- Turns one finger crank of a robot gripper and, through an equal gear, the other crank the opposite way. 200 a year.
- Datum: its own axis, fingers open; angles counter-clockwise from the line to the equal gear.
- Equal gear: axis 36.8 mm away, at 0°, with a tooth gap facing this axis.
- Driving pinion: 14 teeth, module 0.8, 20°, unshifted; axis 24.0 mm away, at −45°.
- Travel: 63° clockwise to closed.
- Shaft: hexagon, 6.97 mm across flats, one flat facing 0°.
- The case wall comes within 17 mm of the axis at about 139°. Axial room is 7.0 mm.
- Torque from the pinion: 9.7 N m at most. Half of it is passed on to the equal gear, or all of it if that gear's finger alone meets the object.
- Greased; play at the fingers should be small.

The centre distances fix a pitch radius of 18.4 mm, so the teeth are those of a 46-tooth wheel, module 0.8, with one tooth centred at 0° for the equal gear's gap. Its tip radius of 19.2 mm would strike the case wall at 17 mm, so only a sector is kept.

In the sector's own frame, contact runs from the pinion at −45° to the equal gear at +63° when closed. I keep −61° to +72°, which leaves about two teeth beyond the first contact and one beyond the last. The flanks then run straight to a Ø13 hub, with 2.5 mm of metal outside the hexagon's corners.

At 9.7 N m the tooth force is 9.7 / 0.0184 = 530 N. A width of 6.4 mm gives about 260 MPa at the root and leaves 0.6 mm of axial room. The part is hobbed in 16MnCr5 and case-hardened. The 7 mm hexagon is broached, so it turns the shaft without a key and fits with 0.03 mm of play.

The part in FreeCAD (millimetres):

```python
"""Drive sector. Its +x runs along the crank, so the brief's 0 degrees lies at 150 here, and at 270 in the bearings of STAGES."""

import FreeCAD as App
import Part
from FreeCAD import Vector
from math import acos, cos, degrees, pi, radians, sin, tan


def stage(module, pinion, wheel, width, shift, backlash, bearing):
    """A pair of spur gears. The pinion's teeth are shifted out and the wheel's in; it stands at that bearing from the wheel."""
    return dict(module=module, pinion=pinion, wheel=wheel, width=width, shift=shift, backlash=backlash, bearing=bearing)


STAGES = [stage(0.3, 10, 52, 1.8, 0.4, 0.02, 325), stage(0.4, 12, 48, 1.8, 0.3, 0.02, 75), stage(0.4, 12, 48, 1.8, 0.3, 0.02, 115), stage(0.5, 12, 52, 4, 0.3, 0.03, 267), stage(0.8, 14, 46, 6.4, 0, 0.06, 225)]
GEAR_W = STAGES[-1]["width"]
CRANK_HEX = 7
OPEN_ANGLE = 30
CRANK_HUB = 6.5


def polar(r, angle):
    return Vector(r * cos(radians(angle)), r * sin(radians(angle)), 0)


def arc_edge(points):
    return Part.Arc(*points).toShape()


def tip_d(stage, side):
    """Over the teeth of a stage's pinion (side 1) or wheel (side -1)."""
    return stage["module"] * ((stage["pinion"] if side > 0 else stage["wheel"]) + 2 + 2 * side * stage["shift"])


def gear_teeth(stage, side):
    """Involute teeth of 20 degrees, the first on +x."""
    module = stage["module"]
    teeth, tip = stage["pinion"] if side > 0 else stage["wheel"], tip_d(stage, side) / 2
    pitch_r, thick = module * teeth / 2, module * (pi / 2 + 2 * side * stage["shift"] * tan(radians(20))) - stage["backlash"]
    base, root = pitch_r * cos(radians(20)), tip - 2.25 * module
    involute = lambda r: tan(acos(base / r)) - acos(base / r)
    half = lambda r: degrees(thick / (2 * pitch_r) + involute(pitch_r) - involute(max(r, base)))
    low = max(base, root)
    edges = []
    for a in [360 * k / teeth for k in range(teeth)]:
        if low > root:
            edges.append(Part.LineSegment(polar(root, a - half(low)), polar(low, a - half(low))).toShape())
        edges.append(arc_edge([polar(r, a - half(r)) for r in (low, tip - module, tip)]))
        edges.append(arc_edge([polar(tip, a + flank * half(tip)) for flank in (-1, 0, 1)]))
        edges.append(arc_edge([polar(r, a + half(r)) for r in (tip, tip - module, low)]))
        if low > root:
            edges.append(Part.LineSegment(polar(low, a + half(low)), polar(root, a + half(low))).toShape())
        edges.append(arc_edge([polar(root, b) for b in (a + half(low), a + 180 / teeth, a + 360 / teeth - half(low))]))
    return Part.Face(Part.Wire(edges))


LINK_ANGLE = 90 - OPEN_ANGLE
CRANK_ANGLE = LINK_ANGLE + 60


def crank_hex():
    """Crank and sector sit on hexagons of the crank shaft."""
    corner_r = CRANK_HEX / 2 / cos(radians(30))
    profile = Part.makePolygon([polar(corner_r, 60 * k) for k in range(6)] + [polar(corner_r, 0)])
    prism = Part.Face(profile).extrude(Vector(0, 0, GEAR_W))
    return prism.makeFillet(0.6, [e for e in prism.Edges if e.BoundBox.ZLength > GEAR_W / 2])


MESH = 270 - CRANK_ANGLE  # where the sectors mesh, from the crank
DRIVE_ARC = (MESH - 61, MESH + 72)
DRIVE_PHASE = MESH


def sector_blank(arc):
    """Its flanks touch the hub and cross the tip circle at the ends of the arc; its rim stands clear of the teeth."""
    tip = tip_d(STAGES[-1], -1) / 2
    rim_r = tip + 1
    flanks = [arc[1] + degrees(acos(CRANK_HUB / tip)), arc[0] - degrees(acos(CRANK_HUB / tip)) + 360]
    reach = degrees(acos(CRANK_HUB / rim_r))
    rim = [polar(rim_r, a) for a in (flanks[1] - 360 + reach, (arc[0] + arc[1]) / 2, flanks[0] - reach)]
    hub = [polar(CRANK_HUB, a) for a in (flanks[0], (flanks[0] + flanks[1]) / 2, flanks[1])]
    return Part.Face(Part.Wire([
        arc_edge(rim),
        Part.LineSegment(rim[2], hub[0]).toShape(),
        arc_edge(hub),
        Part.LineSegment(hub[2], rim[0]).toShape(),
    ]))


up = Vector(0, 0, GEAR_W)
gear = gear_teeth(STAGES[-1], -1).extrude(up).rotated(Vector(0, 0, 0), Vector(0, 0, 1), DRIVE_PHASE)
gear = gear.common(sector_blank(DRIVE_ARC).extrude(up))
gear = gear.cut(crank_hex())

result = gear
Part.show(result)
```
